A towed machine's front frame needs two long members, 300 a year, that join its gearbox to the front wheels. Measured from the member's rear end, a 40 mm square block of the gearbox mounting meets the end face and another meets the inner side at 190 mm; a cross member meets the inner side at 470 mm, and the front member, 40 mm square, turns the corner with its axis at 630 mm. Over bumps the front wheels push up with 2 kN a side, 360 mm ahead of the block at 190 mm, and on one side a pump, up to 45 kg with its mounting, water and hoses, hangs 140 mm off the member's axis; the frame is hosed down daily.

Bending and twist act together here, which calls for a closed section. The rail is S235 square tube, 40 × 40 × 4 mm, the same height as its neighbours so that the frame's top is flat.

At the block, 2 kN × 360 mm = 720 N m on a section modulus of about 5,900 mm³ gives 122 MPa, half the yield stress. The pump's 62 N m of twist, doubled for bumps, adds only 12 MPa of shear.

The rear end is sawn square to butt on its block. The front end is mitred at 45°, so the corner closes without an open tube end that would let wash water in. That makes the rail 650 mm long on its outer side and 610 mm on its inner side. Sawing is all it needs before welding and painting.

CAD program (OpenSCAD, mm):

```openscad
// Side rail.

$fn = 96;

TUBE = 40;
TUBE_WALL = 4;
LENGTH = 650;

SIDE_RAIL = [LENGTH - TUBE / 2, [0, 45]];

module rounded_square(size, r) {
    offset(r = r)
        square(size - 2 * r, center = true);
}

// Square tube along x; a mitre turns the cut about z.
module make_tube(length, mitres = [0, 0], size = TUBE, wall = TUBE_WALL) {
    bore = size - 2 * wall;
    start = size * tan(mitres[0]);
    end = size * tan(mitres[1]);

    intersection() {
        translate([-size, 0, 0])
            rotate([90, 0, 90])
                linear_extrude(height = length + 2 * size)
                    difference() {
                        rounded_square(size, wall + 1);
                        rounded_square(bore, 1);
                    }

        linear_extrude(height = 2 * size, center = true)
            polygon([
                [start, -size],
                [length + end, -size],
                [length - end, size],
                [-start, size]
            ]);
    }
}

make_tube(SIDE_RAIL[0], SIDE_RAIL[1]);
```
